- Needed: 50,000 a year, one in each micro servo, to close the lead's slot and hold the lead.
- Datum: slot floor on the centre line, straight below the end face's edge at the joint (z = 6.6); z up, x inward, mm.
- The slot is 4.5 wide at the floor and 5.2 at z = 6.6, where the next case part closes it and is screwed down hard.
- A groove in each side wall, from x = 1.0 to 1.9, makes the slot 6.2 wide there at the top; the grooves draw in 0.5 degree downward.
- The end face leans inward 0.5 degree toward the floor. The insert should finish flush with it.
- Lead: three 1.2 wires side by side, 3.6 wide, soft insulation, lying on the floor.
- A 20 N pull on the lead must not reach the soldered ends inside.
- Dripping water; -10 to 50 C.

The lead has to be gripped without a separate clamp, so the closing force of the case does it. A soft insert would give way under that force. This one is hard PA6-GF30, injection moulded.

Its top stands level with the joint at z = 6.6, so the part above drives it home. A notch straddles the three wires. Across the notch runs a ridge 0.8 mm wide, whose edge ends 0.9 mm above the floor. The 1.2 mm lead is therefore squeezed by 0.3 mm. The ridge's corners are rounded to 0.15 mm so that they press the insulation and do not cut it.

A key on each side slides in the grooves and passes the pull into the case. The wedge form lets the insert drop in freely and close only at the end, with 0.04 mm of play at the sides. The outer face follows the case's lean and finishes flush.

The part in FreeCAD (millimetres):

```python
"""Lead grommet. A hard strain relief: the case screws drive it down, through the case part above, onto the lead.

The origin is the middle of the case's underside, z up and x outward; the brief's datum lies at x = 11.5, z = 0.9, and its x runs the other way.
"""

import math
import FreeCAD as App
import Part
from FreeCAD import Vector

LENGTH = 23
WIDTH = 12
LOWER_SEAM = 7.5
DRAFT = 0.5
WALL = 1.0
FLOOR = 0.9
RIB = 0.8
LEAD_IN = 0.15
WIRE_D = 1.2
LEAD_Z = FLOOR + 0.6
GROMMET_WIDTH, GROMMET_WEDGE = 5.2, 3  # at the seam; degrees a side, so that the mould shuts off in the slot
GROMMET_BACK, GROMMET_KEYS, GROMMET_PLAY, LEAD_SQUEEZE = 9.6, 6.2, 0.04, 0.3


def lean(z):
    """How far the drafted outside stands back at height z."""
    return abs(z - LOWER_SEAM) * math.tan(math.radians(DRAFT))


def along_x(points, start, end):
    """A prism of a (y, z) profile, from x = start to x = end."""
    corners = [Vector(start, y, z) for y, z in points]
    return Part.Face(Part.makePolygon(corners + corners[:1])).extrude(Vector(end - start, 0, 0))


def along_y(points, width):
    """A prism of an (x, z) profile, centred on y = 0."""
    corners = [Vector(x, -width / 2, z) for x, z in points]
    return Part.Face(Part.makePolygon(corners + corners[:1])).extrude(Vector(0, width, 0))


def lead_slot(back, play=0):
    """A wedge through the wall, from x = back outward, with a key on each side that slides in the cheeks."""
    head, floor = GROMMET_WIDTH / 2 - play, FLOOR + play
    foot = head - (LOWER_SEAM - floor) * math.tan(math.radians(GROMMET_WEDGE))
    slot = along_x([(-foot, floor), (foot, floor), (head, LOWER_SEAM), (-head, LOWER_SEAM)], back, back + LENGTH / 2)

    # the keys are drafted on all four sides, true to size at the seam
    inner, outer = GROMMET_BACK + play, LENGTH / 2 - WALL - play
    side = GROMMET_KEYS / 2 - play
    slim = lean(floor)
    keys = along_y(
        [(inner + slim, floor), (outer - slim, floor), (outer, LOWER_SEAM), (inner, LOWER_SEAM)], WIDTH
    ).common(along_x(
        [(-side + slim, floor), (side - slim, floor), (side, LOWER_SEAM), (-side, LOWER_SEAM)], 0, LENGTH / 2
    ))
    return slot.fuse(keys).removeSplitter()


grommet = lead_slot(GROMMET_BACK + WALL / 2, GROMMET_PLAY)

# the outer end lies flush with the drafted outside of the case
case = along_y([(0, 0), (LENGTH / 2 - lean(0), 0), (LENGTH / 2, LOWER_SEAM), (0, LOWER_SEAM)], WIDTH)
grommet = grommet.common(case)

# the notch straddles the lead, and a ridge across it bites into the insulation against the floor of the slot
notch = Part.makeBox(LENGTH, 3 * WIRE_D, 1.5 * WIRE_D, Vector(0, -1.5 * WIRE_D, LEAD_Z - WIRE_D))
shoulders = [e for e in notch.Edges if abs(e.Length - LENGTH) < 1e-6 and e.CenterOfMass.z > LEAD_Z]
notch = notch.makeFillet(WIRE_D / 2, shoulders)
grommet = grommet.cut(notch)

ridge_width = 2 * (1.5 * WIRE_D + LEAD_IN)
ridge = Part.makeBox(
    RIB, ridge_width, WIRE_D,
    Vector(LENGTH / 2 - WALL + RIB / 4 - RIB / 2, -ridge_width / 2, FLOOR + WIRE_D - LEAD_SQUEEZE),
)
ridge = ridge.makeFillet(LEAD_IN, [e for e in ridge.Edges if abs(e.Length - ridge_width) < 1e-6])
grommet = grommet.fuse(ridge).removeSplitter()

result = grommet
Part.show(result)
```
